Two sloping tail panels of a drone meet at the top under a separate cap, which is lowered on last and screwed from below. Design the fitting that ends the right panel and receives this cap; 100 a year.

The datum is the panel's leading edge where its 0.6 mm skins end. The chord there is 164 mm and the thickness 20. A 12 mm spar tube stops 3.8 short of that plane, 46 back, leaning 8.6° aft. A 2.9 mm screw comes through the upper skin 23 below the end and 125 back. The cap has M4 threads 15 beyond the end, at 39 and 71 back, and rests on the panel's mid-plane there. The outer surface carries on the panel's section and from 9 beyond the end bends toward level at a 90 mm radius. Screw heads must not stand proud. The panel brings about 40 N of air load. Weather and sun.

The cap has to drop on from above with both panels already in place, so the fitting must not enclose it. It therefore carries only the lower half of the joint: a lug 56 mm wide that reaches 24 mm past the skins, with its top on the mid-plane. The cap lies on it, and two M4 screws pull it down.

Above each screw's head 5 mm of material stays. A 9 mm recess below that sinks the head inside the surface. The lug's underside already follows the bend, which is one reason to sinter the piece in PA12; the leaning spar bore is another. Bare PA12 turns brittle in the sun, so the head is painted like the skins.

Toward the panel, a hollow tongue with 1 mm walls runs 35 mm into the skins, parallel to the spar, on which the head is slid before the skins close round it. A solid block 16 mm wide surrounds the 12.2 mm spar bore, so the load passes from lug to tube. Another block stands under the skin's screw, with a 2.3 mm pilot hole. A pan head there would lie on the skin and stand 2.4 mm proud, which the brief forbids. The screw is therefore a countersunk one, 2.9 x 6.5, in a 90° countersink 6.5 mm wide, cut through the bonded skin into the block. Its head measures 6.3 at the sharp edge, so it lies 0.1 below the surface; a 6 mm countersink would leave it 0.15 proud. The head is deeper than the 0.6 mm skin and bears on the block, so the skin relies on its glue, which has some 40 cm² for the panel's 40 N. A full-section collar 4 mm long hides the skins' cut ends.

The model, in build123d:

```python
"""Right tail head. x runs up the panel, y aft, and z up from the panel's mid-plane and square to it.
The brief's datum, the leading edge where the skins end, lies at x 725, y 1241.4, z 0."""

import math
from collections import namedtuple
from functools import cache
from build123d import *

CLEAR = {2: 2.4, 3: 3.4, 4: 4.5, 5: 5.5, 6: 6.6}  # ISO 273 clearance holes
Panel = namedtuple("Panel", "lead trail crown belly hinge start end horn")
CREST = 0.32  # where a section is thickest
SKIN = 0.6
SEAM, BOND = 0.08, 0.12  # half a glue line between two rims; glue line under a skin
BOOM_X, BOOM_Z = 690, 400
TAIL_SLOPE, APEX_RADIUS = 28, 90
TAIL = Panel((1100, 0.195), (1376, 0.04), 0.06, 0.06, 0.72, 105, 675, 190)  # section and ruddervator
TAIL_TOP = 725
TAIL_SPAR_D, TAIL_SPAR_AT, TAIL_SPAR_X = 12, 0.28, (42, 722)  # carbon tube and its part of the chord
HEAD_END, HEAD_LUG, HEAD_SCREWS, HEAD_GRIP = 729, (749, (1268, 1324)), ((740, 1280), (740, 1312)), 5  # the apex lies on a lug of each panel
TONGUE, TIP_WALL = 35, 1  # how far the head reaches into the skins, and its wall there
APEX_SCREW = (702, 1366)
APEX_SINK = 6.5  # width of that screw's 90 degree countersink, at the skin's outer face
PLAY = 0.2


def mix(a, b, part):
    return a + (b - a) * part


def spline(points, ways=None):
    return Edge.make_spline([Vector(p) for p in points], ways, parameters=list(range(len(points))), scale=False)


def outline(*runs, patches=1):
    """A closed wire: a spline through each run of points, in so many lengths, and straight lines from run to run."""
    edges = []
    for run, following in zip(runs, runs[1:] + runs[:1]):
        if len(run) > 1:
            curve, step = spline(run).geom_adaptor(), (len(run) - 1) // patches
            ways = [Vector(curve.DN(k, 1)) for k in range(len(run))]
            edges += [spline(run[k:k + step + 1], [ways[k], ways[k + step]]) for k in range(0, len(run) - 1, step)]
        if (Vector(run[-1]) - Vector(following[0])).length > 1e-6:
            edges.append(Edge.make_line(run[-1], following[0]))
    return Wire(edges)


def slab(x, y, z):
    return Solid.make_box(x[1] - x[0], y[1] - y[0], z[1] - z[0], Plane((x[0], y[0], z[0])))


def chord_y(panel, x, part):
    return mix(panel.lead[0] + panel.lead[1] * x, panel.trail[0] + panel.trail[1] * x, part)


def nose_curve(run, bluntness):
    """Height from 1 at the crest (run 0) to 0 at a round front edge (-1) or a creased rear one (1)."""
    square = max(1 - run * run, 0)
    return mix(square, math.sqrt(square) if run < 0 else (math.sqrt(square + 0.04) - 0.2) / (math.sqrt(1.04) - 0.2), bluntness)


def foil_curve(run):
    """The same for a wing section: run is -1 at the leading edge and 1 at the trailing edge."""
    return nose_curve(run, 0.9) if run < 0 else 1 - (math.hypot(run, 0.5) - 0.5) / (math.hypot(1, 0.5) - 0.5)


def crest_run(part):
    return (part - CREST) / (CREST if part < CREST else 1 - CREST)


def foil_height(panel, x, side):
    return (chord_y(panel, x, 1) - chord_y(panel, x, 0)) * (panel.crown if side > 0 else panel.belly)


def foil_point(panel, x, part, side, depth=0.0):
    """A point of the upper (side 1) or lower (-1) surface at that part of the chord, depth under the paint."""
    def at(s):
        return Vector(x, chord_y(panel, x, s), side * (SEAM + SKIN * s + foil_height(panel, x, side) * foil_curve(crest_run(s))))
    aft = (at(part + 1e-7) - at(part)).normalized()
    return at(part) + Vector(0, aft.Z, -aft.Y) * (side * depth)


def foil_spot(panel, x, y, side, depth=0.0):
    """The plane that touches the surface at x, y; its normal points outward."""
    part = (y - chord_y(panel, x, 0)) / (chord_y(panel, x, 1) - chord_y(panel, x, 0))
    here, aft, outboard = (foil_point(panel, x + dx, part + ds, side, depth) for dx, ds in ((0, 0), (0, 1e-4), (1, 0)))
    return Plane(here, x_dir=outboard - here, z_dir=(outboard - here).cross(aft - here) * side)


def foil_run(panel, x, side, depth=0.0, front=0.0, back=1.0):
    return [foil_point(panel, x, mix(math.sqrt(front), math.sqrt(back), k / 20) ** 2, side, depth) for k in range(21)]


def foil_section(panel, x, depth=0.0, front=0.0, back=1.0):
    return outline(foil_run(panel, x, 1, depth, front, back), foil_run(panel, x, -1, depth, front, back)[::-1])


def apex_body(depth=0.0):
    """The bend between the two tail panels."""
    span = (0.03, 0.84) if depth else (0, 1)
    bend_x = BOOM_X / math.cos(math.radians(TAIL_SLOPE)) - APEX_RADIUS * math.tan(math.radians(TAIL_SLOPE))
    right = [foil_section(TAIL, TAIL_TOP + (-1 if depth else SEAM), depth, *span).moved(TAILS[-1])]
    for k in range(1, 5):
        x = bend_x + APEX_RADIUS * math.radians(TAIL_SLOPE) * (k / 4 - k * k / 32)
        swing = Pos(bend_x, 0, -APEX_RADIUS) * Rot(0, TAIL_SLOPE * k / 4, 0) * Pos(-x, 0, APEX_RADIUS)
        right.append(foil_section(TAIL, x, depth, *span).moved(TAILS[-1] * swing))
    return Solid.make_loft(right + [w.mirror(Plane.YZ) for w in right[-2::-1]])


def handed(side, x=0.0, y=0.0, z=0.0, about_x=0.0, about_y=0.0, about_z=0.0):
    """A place on the left (side 1), or its mirror image on the right (-1)."""
    return Location((side * x, y, z), (about_x, side * about_y, side * about_z))


SIDES = (1, -1)
BOOMS = {s: handed(s, BOOM_X, 0, BOOM_Z) for s in SIDES}
ON_BOOM = {s: handed(s, about_y=TAIL_SLOPE) for s in SIDES}
TAILS = {s: BOOMS[s] * ON_BOOM[s] for s in SIDES}


def tail_spar_plane(x):
    a, b = (Vector(u, chord_y(TAIL, u, TAIL_SPAR_AT)) for u in (x, x + 1))
    return Plane(a, x_dir=(0, 0, 1), z_dir=b - a)


CUT, KEEP = Mode.SUBTRACT, Mode.INTERSECT


def boss(d, z0, z1, at=((0, 0),), mode=Mode.ADD):
    """A round boss from z0 to z1 at each of the places."""
    places = [p if isinstance(p, Location) else Pos(*p) for p in at]
    with Locations(*[p * Pos(0, 0, (z0 + z1) / 2) for p in places]):
        Cylinder(d / 2, z1 - z0, mode=mode)


def bore(d, z0, z1, at=((0, 0),)):
    boss(d, z0, z1, at, CUT)


def wide(size):
    return -size / 2, size / 2


def tongue_sleeve(panel, x, reach, front, back):
    """The plug that goes into a panel's open end, and the room in it."""
    start = -reach * (3 / TONGUE)
    plug = Solid.extrude(Face(foil_section(panel, x, SKIN + BOND, front, back)).moved(Pos(start)), reach - start)
    room = Solid.extrude(Face(foil_section(panel, x, SKIN + BOND + TIP_WALL, front + 0.01, back - 0.02)).moved(Pos(start * 2)), reach - start * 3)
    return plug, room


def tail_seats(x, screw):
    """What stays solid in a hollow fitting: round the spar and under the screw."""
    return [slab(wide(60), wide(TAIL_SPAR_D + 4), wide(160)).moved(tail_spar_plane(x).location), slab((screw[0] - 4, screw[0] + 4), (screw[1] - 5, screw[1] + 30), wide(60))]


def head_share(grow=0.0):
    """What a panel's head takes of the bend: its end, and a lug in the lower half."""
    reach, (front, back) = HEAD_LUG
    return slab((TAIL_TOP - 5, HEAD_END + grow), (1200, 1450), wide(60)).fuse(slab((TAIL_TOP, reach + grow), (front - grow, back + grow), (-30, 0)))


@cache
def make_right_tail_head():
    """Bonded into the panel's upper end, on the spar. A piece of its own"""
    spar = tail_spar_plane(TAIL_SPAR_X[1])
    plug, room = tongue_sleeve(TAIL, TAIL_TOP, spar.z_dir * -TONGUE, 0.08, 0.84)
    with BuildPart() as head:
        add(apex_body().moved(TAILS[-1].inverse()))
        add(head_share(), mode=KEEP)
        add(plug.cut(room.cut(*tail_seats(TAIL_TOP, APEX_SCREW))))
        bore(TAIL_SPAR_D + PLAY, -60, 0, [spar.location])
        bore(2.3, -7.5, 0, [foil_spot(TAIL, *APEX_SCREW, 1).location])
        with Locations(foil_spot(TAIL, *APEX_SCREW, 1).location):  # cut once the skin is bonded on
            Cone(0, APEX_SINK / 2, APEX_SINK / 2, align=(Align.CENTER, Align.CENTER, Align.MAX), mode=CUT)
        bore(CLEAR[4], -20, 0, HEAD_SCREWS)
        bore(9, -20, -HEAD_GRIP, HEAD_SCREWS)
    return head.part


result = make_right_tail_head()
```
